This is the outer wall of a low driverless carrier, 300 a year, which keeps dirt and hands out and must let radio through from antennas behind its front. From the vehicle's centre on the floor it stays above bumpers whose tops are at z = 55, within 684 × 948 mm, and hangs from a steel top cover at z = 253 by M4 screws at (±307, ±220), (±307, ±350) and (±190, ±432). Scanners look out at both ends from z = 166 to 206, beyond y = ±385; corner lights reach up to z = 78 from x = ±160 round to y = ±320; charging contacts 88 mm wide reach z = 91 at the rear; button recesses at both ends need x = ±178 to ±305, z = 103 to 150; and hands must reach a 120 × 70 mm field in the +x side, 293 behind centre, at z = 199. A sheet cover closes that field with four M5 screws, ±77 mm along and ±26 mm up from its middle. The top cover has flaps bent down into the wall: at each side to z = 204, 174 mm wide there and 302 mm from z = 242 up; at each end to z = 231, 166 mm wide there and 242 mm from z = 240 up.

Radio rules out sheet steel, and at 300 a year a one-sided forming tool suits a wall almost a metre long. So the shell is vacuum-formed from ABS in one piece, 3.6 mm thick.

Forming asks for draft and rounds. The walls lean in by 3° and meet the top in a 12 mm radius. The top is trimmed to a rim, by which twelve screws hang the shell from the cover.

All openings are routed afterwards. The scanner slots run right across each end and round the corners, so the part below them hangs from the sides alone; the part above has two of the screws at each end. The lights' notches leave 1 mm round them, and the contacts get a notch 92 mm wide. The service opening is 126 × 72 mm, with four 7 mm holes for rivet nuts, as ABS of this thickness holds no thread that is opened often. Each side and end also has a trapezoid notch in its upper edge, for the top cover's flap.

The part in CadQuery (millimetres):

```python
"""Shell."""

import math
import cadquery as cq

CLEAR = {3: 3.4, 4: 4.5, 5: 5.5, 6: 6.6, 8: 9}
RIVET_NUT_HOLE = 7
HALF_W, HALF_L, BOW_R, CORNER_R = 340, 472, 2500, 65
CORNER_X, BOW_Y = HALF_W - CORNER_R, HALF_L - BOW_R
BOW_ANGLE = math.asin(CORNER_X / (BOW_R - CORNER_R))
CORNER_Y = BOW_Y + (BOW_R - CORNER_R) * math.cos(BOW_ANGLE)


def pair(x, y):
    return [(-x, y), (x, y)]


def four(x, y):
    return pair(x, -y) + pair(x, y)


def oblong(width, height, centre=(0, 0)):
    return [(centre[0] + u, centre[1] + v) for u, v in pair(width / 2, -height / 2) + pair(-width / 2, height / 2)]


SHELL_Z, SHELL_TOP, SHELL_WALL, DRAFT, SHOULDER_R, RIM_INSET = 56, 253, 3.6, 3, 12, 42
LEAN = math.tan(math.radians(DRAFT))
SLOT_Y, SLOT_LOW, SLOT_HIGH = 385, 166, 206
SIDE_NOTCH = [(-88, 203), (88, 203), (152, 241), (152, 270), (-152, 270), (-152, 241)]
END_NOTCH = [(-84, 230), (84, 230), (122, 239), (122, 270), (-122, 270), (-122, 239)]
NOTCH_R = 8
WINDOW_X, WINDOW_END, WINDOW_LOW, WINDOW_HIGH, WINDOW_SLANT, WINDOW_R = 178, 305, 103, 150, 22, 5
CHARGE_NOTCH_W, CHARGE_NOTCH_TOP = 92, 94  # at the rear
SERVICE_Y, SERVICE_Z = 293, 199  # in the +x side, for isolator, fuses, brake release and charging socket
SERVICE_OPENING, SERVICE_R = (126, 72), 5
SERVICE_WINDOW = oblong(*SERVICE_OPENING, (SERVICE_Y, SERVICE_Z))
SERVICE_SCREWS = four(77, 26)
SHELL_SCREWS = four(307, 220) + four(307, 350) + four(190, 432)
BASE_Z = 25
BASE_T = 10
FLOOR = BASE_Z + BASE_T
RAIL_H = 23
WRAP_Y = 320
LIGHT_X = 160
LIGHT_Z = FLOOR + RAIL_H
LIGHT_H = 20
LIGHT_GAP = 1
CUT_DEPTH = 55  # each way


def block(x, y, z):
    """A box between two values on each axis."""
    size = [abs(b - a) for a, b in (x, y, z)]
    return cq.Workplane("XY").box(*size).translate((sum(x) / 2, sum(y) / 2, sum(z) / 2))


def plan(inset, z=0):
    """The body's outline in plan, inset from the shell's lower rim."""
    bow, side, end = BOW_R - inset, HALF_W - inset, HALF_L - inset
    x, y = bow * math.sin(BOW_ANGLE), BOW_Y + bow * math.cos(BOW_ANGLE)
    return (
        cq.Workplane("XY", origin=(0, 0, z))
        .moveTo(side, -CORNER_Y)
        .lineTo(side, CORNER_Y)
        .tangentArcPoint((x, y), relative=False)
        .threePointArc((0, end), (-x, y))
        .tangentArcPoint((-side, CORNER_Y), relative=False)
        .lineTo(-side, -CORNER_Y)
        .tangentArcPoint((-x, -y), relative=False)
        .threePointArc((0, -end), (x, -y))
        .tangentArcPoint((side, -CORNER_Y), relative=False)
        .close()
    )


def skin(wall=0, below=0):
    """The shell's outer body, or the room inside a wall."""
    return (
        plan(wall - below * LEAN, SHELL_Z - below)
        .extrude(SHELL_TOP - wall - SHELL_Z + below, taper=DRAFT)
        .faces(">Z")
        .edges()
        .fillet(SHOULDER_R - wall)
    )


def window(side=1):
    """The corners of a recess's mouth, seen from the end."""
    top = WINDOW_X + (WINDOW_HIGH - WINDOW_LOW) * math.tan(math.radians(WINDOW_SLANT))
    corners = [(WINDOW_X, WINDOW_LOW), (WINDOW_END, WINDOW_LOW), (WINDOW_END, WINDOW_HIGH), (top, WINDOW_HIGH)]
    return [(side * x, z) for x, z in corners]


def side_cut(corners, radius):
    """Cut-outs are routed with the shell lying on its opposite wall, so they rise inward by the draft."""
    return (
        cq.Workplane("YZ", origin=(-CUT_DEPTH, 0, 0))
        .polyline(corners)
        .close()
        .extrude(2 * CUT_DEPTH)
        .edges("|X")
        .fillet(radius)
        .rotate((0, 0, 0), (0, 1, 0), DRAFT)
        .translate((HALF_W - 8, 0, 0))
    )


def end_cut(corners, radius):
    return (
        cq.Workplane("XZ", origin=(0, CUT_DEPTH, 0))
        .polyline(corners)
        .close()
        .extrude(2 * CUT_DEPTH)
        .edges("|Y")
        .fillet(radius)
        .rotate((0, 0, 0), (1, 0, 0), DRAFT)
        .translate((0, 16 - HALF_L, 0))
    )


shell = skin().cut(skin(SHELL_WALL, 1))
shell = shell.cut(plan(RIM_INSET, SHELL_TOP).extrude(-10))

cuts = [
    side_cut(SIDE_NOTCH, NOTCH_R),
    end_cut(END_NOTCH, NOTCH_R),
    end_cut(window(1), WINDOW_R),
    end_cut(window(-1), WINDOW_R),
]
for angle in (0, 180):
    for tool in cuts:
        shell = shell.cut(tool.rotate((0, 0, 0), (0, 0, 1), angle))
shell = shell.cut(side_cut(SERVICE_WINDOW, SERVICE_R))

for s in (1, -1):  # scanner slots
    shell = shell.cut(block((-HALF_W, HALF_W), (s * SLOT_Y, s * HALF_L), (SLOT_LOW, SLOT_HIGH)))
for u, v in four(1, 1):  # notches for the lights
    shell = shell.cut(
        block(
            (u * (LIGHT_X - LIGHT_GAP), u * 400),
            (v * (WRAP_Y - LIGHT_GAP), v * 500),
            (0, LIGHT_Z + LIGHT_H + LIGHT_GAP),
        )
    )
shell = shell.cut(block((-CHARGE_NOTCH_W / 2, CHARGE_NOTCH_W / 2), (SLOT_Y, 500), (0, CHARGE_NOTCH_TOP)))

shell = shell.cut(cq.Workplane("XY").pushPoints(SHELL_SCREWS).circle(CLEAR[4] / 2).extrude(400))

SERVICE = cq.Plane(
    origin=(HALF_W - (SERVICE_Z - SHELL_Z) * LEAN, SERVICE_Y, SERVICE_Z),
    xDir=(0, 1, 0),
    normal=(math.cos(math.radians(DRAFT)), 0, math.sin(math.radians(DRAFT))),
)
shell = shell.cut(
    cq.Workplane(SERVICE)
    .workplane(offset=-2 * SHELL_WALL)
    .pushPoints(SERVICE_SCREWS)
    .circle(RIVET_NUT_HOLE / 2)
    .extrude(4 * SHELL_WALL)
)

result = shell
```
